On top of a robot's turning head lie two 9 V batteries, over a circuit board that students should be able to see. This part carries the batteries. z 0 is its supports' top.

- Supports: four bracket legs with M3 spring nuts, on a 35 mm radius at 45° to the axes.
- Rangefinders stand upright on the brackets, their flat backs 41 mm from the axis.
- The batteries lie side by side and cover x ±17.5, y ±26 with their clips. About 95 g in all.
- Eight tubular posts, 5 mm across and 29 mm high, fence them in. Each wears a foam sleeve, 8 mm across, which the batteries squeeze by 0.6 mm, and which so grips them. M3 screws come down through the posts at (±20.9, ±8) and (±8.75, ±29.25).
- Wires run as close as 0.4 mm below z 0.
- Someone may lift the robot by a single post: 20 N sideways at its top.
- Indoor use; 20 a year, one per head.

The board must stay visible, so the disc is clear acrylic, cut by laser, which leaves a finished edge. At 80 mm it covers the brackets' legs and stays 1 mm clear of the rangefinders.

The thickness comes from the posts. There is little room for nuts over the wires, so the posts' screws go into threads in the disc itself. 20 N at the top of one post tips it about its 2.5 mm edge: 20 × 29 / 2.5 = 232 N on the screw. 4 mm of acrylic gives eight M3 threads and a mean shear of about 6 MPa.

The eight tapped holes are drilled after the laser. The four over the brackets are plain, 3.4 mm, since the spring nuts hold the thread there. The faces stay flat, so the batteries simply rest on the disc.

CAD program (build123d, mm):

```python
"""Sensor disc."""

import math
from build123d import *

UP = (Align.CENTER, Align.CENTER, Align.MIN)
M3_CLEAR = 3.4
PLATE = 4
HEAD_D = 80
HEAD_SCREW_R = 35
SENSOR_ANGLES = (-45, 45, 135, 225)
SLEEVE_D = 8
SLEEVE_SQUEEZE = 0.6
BLOCK_D = 17.5
BLOCK_TOTAL = 51.7
POST_OFF = SLEEVE_D / 2 - SLEEVE_SQUEEZE
POSTS = [(i * x, j * y) for x, y in ((BLOCK_D + POST_OFF, 8), (BLOCK_D / 2, BLOCK_TOTAL / 2 + POST_OFF)) for i in (-1, 1) for j in (-1, 1)]


def polar(r, angle):
    return r * math.cos(math.radians(angle)), r * math.sin(math.radians(angle))


HEAD_SCREWS = [polar(HEAD_SCREW_R, a) for a in SENSOR_ANGLES]

with BuildPart() as disc:
    Cylinder(HEAD_D / 2, PLATE, align=UP)
    with Locations(*HEAD_SCREWS):
        Hole(M3_CLEAR / 2)
    with Locations(*POSTS):
        Hole(1.5)  # M3

result = disc.part
```
